An obstacle sensor's head plugs into the roof of a toy quadcopter, and this foot carries it. The datum is the floor of an oval well in the roof, 25.8 × 31.8 mm, on the head's axis; the well's middle lies 0.5 mm behind, toward +y, and its corners are rounded by 12.5 mm in front and 8.4 mm behind. The head's floor rests 12.2 mm up, with screw holes for 1.4 mm at (−5.2, −7.9) and (5.2, 7.9) and locating holes of 1.6 mm at (5.4, −6) and (−5.4, 7.6). Four pins come down at (0, 3.4), ending 9 mm below the datum; they enter a 10.2 × 2.5 mm socket whose top is 4.5 mm below. The roof opening there is 13.7 × 6.1 mm. At y = −3.2 it is 13.4 × 4 mm, with a catch edge 2.8 mm below the datum. A child must be able to pull the head off with about 8 N, without bending pins. Make 200,000 a year.

Bent pins are the main risk, so the plug has to be guided before contact. A shroud round the pins reaches 9.3 mm below the well's floor. The pins engage only over the last 4.5 mm, so by then the shroud is 4.8 mm into the roof.

The part is a hollow ABS moulding with 1 mm walls, tapering from an oval foot that fills the well to a 17.7 × 21.7 mm top. Two pegs locate the head, and its screws pass up through the top, with their heads hidden inside.

Two hooks hang from the top. They are 14 mm long, 3 mm wide and taper from 1.8 to 1.2 mm. To pass the opening each bends 0.5 mm, a strain of at most 1.5 × 1.8 × 0.5 / 14² = 0.7%. The barbs slope both ways, by 45° on the holding side, so that a child's pull frees them. With 1.6 mm for the tapered thickness, bending a hook takes 2300 × 3 × 1.6³ × 0.5 / (4 × 14³) = 1.3 N. ABS on ABS has a friction of about 0.5, or 26.6°, so the two hold until 2 × 1.3 × tan(45° + 26.6°) = 8 N. With a slope of 35° they would hold until 2 × 1.3 × tan(55° + 26.6°) = 18 N, over twice the 8 N wanted, and near a friction of 0.7 they would lock. At 0.7 the 45° barbs still let go, but only at 2 × 1.3 × tan(45° + 35°) = 15 N. Windows in the top let the mould form the barbs without slides.

The part in FreeCAD (millimetres):

```python
"""Turret base. The datum, the well's floor on the head's axis, lies at (0, 0, 43.8); TURRET_Y and WELL_Y are places along the aircraft."""

import math
import FreeCAD as App
import Part
from FreeCAD import Vector

WALL = 1.0
SMALL_CLEAR = 1.6
TURRET_Y, WELL, WELL_Y, WELL_RADII, WELL_Z = -22.2, (26, 32), -21.7, (12.6, 8.5), 43.8  # radii: front, rear
HEAD_BOTTOM = 56
TURRET_FOOT_TOP, NECK, TURRET_SCREWS = 45.6, (18, 22), [(-5.2, -7.9), (5.2, 7.9)]
TURRET_PEGS = [(5.4, -6), (-5.4, 7.6)]
TURRET_HOOK_Y, TURRET_HOOK_W, TURRET_HOOK_T, TURRET_BARB, TURRET_CATCH_Z = -3.2, 3, (1.8, 1.2), 0.6, 41
TURRET_PLUG_AT = (0, 3.4)
TURRET_PLUG = (13.2, 5.6)
TURRET_PLUG_Z = 34.5
PIN_PITCH = 2.54
HEADER_WINDOW = (4 * PIN_PITCH + 0.5, PIN_PITCH + 0.5)


def slope(angle):
    return math.tan(math.radians(angle))


def pin(at, z0, z1, d, draft=1):
    """A round boss or hole, d across at z0, that narrows toward z1."""
    foot, height = Vector(*at, z0), z1 - z0
    if not draft:
        return Part.makeCylinder(d / 2, height, foot)
    return Part.makeCone(d / 2, d / 2 - height * slope(draft), height, foot)


def oblong(at, size, z, inset=0, radii=None):
    """A rectangular wire at height z, moved in by inset; radii: front, rear."""
    x, y = size[0] / 2 - inset, size[1] / 2 - inset
    middle = Vector(at[0], at[1], z)
    signs = [(1, 1), (-1, 1), (-1, -1), (1, -1)]
    if not radii:
        points = [middle + Vector(i * x, j * y, 0) for i, j in signs]
        return Part.makePolygon(points + points[:1])
    arcs = []
    for i, j in signs:
        r = radii[1 if j > 0 else 0] - inset
        centre = middle + Vector(i * (x - r), j * (y - r), 0)
        side = centre + Vector(i * r, 0, 0)
        end = centre + Vector(0, j * r, 0)
        via = centre + Vector(i * r / math.sqrt(2), j * r / math.sqrt(2), 0)
        arcs.append((side, via, end) if i * j > 0 else (end, via, side))
    edges = []
    for arc, following in zip(arcs, arcs[1:] + arcs[:1]):
        edges.append(Part.Arc(*arc).toShape())
        edges.append(Part.LineSegment(arc[2], following[0]).toShape())
    return Part.Wire(edges)


def prism(at, size, z0, z1, draft=1, radius=0):
    """A rib, pad or pocket with this outline at z0, that narrows toward z1."""
    by = abs(z1 - z0) * slope(draft)
    radii = (radius, radius) if radius else None
    return Part.makeLoft([oblong(at, size, z0, 0, radii), oblong(at, size, z1, by, radii)], True, True)


def well_outline(z, inset=0):
    """The oval in which the turret stands."""
    return oblong((0, WELL_Y - TURRET_Y), WELL, z, inset, WELL_RADII)


def turret_base_form(inset=0):
    def neck(z, more):
        return oblong((0, 0), NECK, z, more, (5, 5))

    levels = [
        well_outline(WELL_Z - bool(inset), 0.3 + inset),
        well_outline(TURRET_FOOT_TOP - 0.8 * inset, 0.4 + inset),
        neck(TURRET_FOOT_TOP + 1.6 - 0.8 * inset, inset),
        neck(HEAD_BOTTOM - inset, 0.15 + inset),
    ]
    return Part.makeLoft(levels, True, True)


def turret_hook_windows():
    """The windows in the base's top, through which the barbs' ramps are formed."""
    face, low = TURRET_PLUG[0] / 2 - 0.15, TURRET_CATCH_Z - 0.7
    return [Part.makeBox(1, TURRET_HOOK_W, HEAD_BOTTOM + 1 - low, Vector(x, TURRET_HOOK_Y - TURRET_HOOK_W / 2, low)) for x in (face, -face - 1)]


def make_turret_base():
    face, catch, top = TURRET_PLUG[0] / 2, TURRET_CATCH_Z, HEAD_BOTTOM - WALL
    hook = [(face - 0.15, top), (face, catch), (face + TURRET_BARB, catch - TURRET_BARB * slope(45)), (face + TURRET_BARB, catch - 0.8), (face - 0.1, catch - 1.9),
            (face - TURRET_HOOK_T[1], catch - 1.9), (face - 0.15 - TURRET_HOOK_T[0], top)]
    base = turret_base_form().cut(turret_base_form(WALL))

    # The plug shrouds the pins, and is 4.8 into the shell before they meet their socket. Two hooks with ramps both ways hold it until it is pulled with about 8 N; with 35 degrees on the holding side it would take 18 N
    plug = prism(TURRET_PLUG_AT, TURRET_PLUG, TURRET_PLUG_Z, HEAD_BOTTOM - 0.5, -0.55, 0.8)
    plug = plug.makeChamfer(0.5, [e for e in plug.Edges if e.CenterOfMass.z < TURRET_PLUG_Z + 0.1])
    base = base.fuse(plug).removeSplitter()
    base = base.cut(prism(TURRET_PLUG_AT, HEADER_WINDOW, HEAD_BOTTOM + 0.1, TURRET_PLUG_Z - 1, -0.55))
    for window in turret_hook_windows():
        base = base.cut(window)

    clip = prism((0, TURRET_HOOK_Y), (NECK[0], TURRET_HOOK_W), top, catch - 2.5, 0.6)
    for side in (1, -1):
        points = [Vector(side * x, TURRET_HOOK_Y - TURRET_HOOK_W, z) for x, z in hook]
        profile = Part.Face(Part.makePolygon(points + points[:1]))
        base = base.fuse(profile.extrude(Vector(0, 2 * TURRET_HOOK_W, 0)).common(clip))

    for at in TURRET_PEGS:
        base = base.fuse(pin(at, HEAD_BOTTOM, HEAD_BOTTOM + 0.8, 1.5, 5))
    for at in TURRET_SCREWS:
        base = base.cut(pin(at, HEAD_BOTTOM - 1.5, HEAD_BOTTOM + 1, SMALL_CLEAR, 0))
    return base.removeSplitter()


result = make_turret_base()
Part.show(result)
```
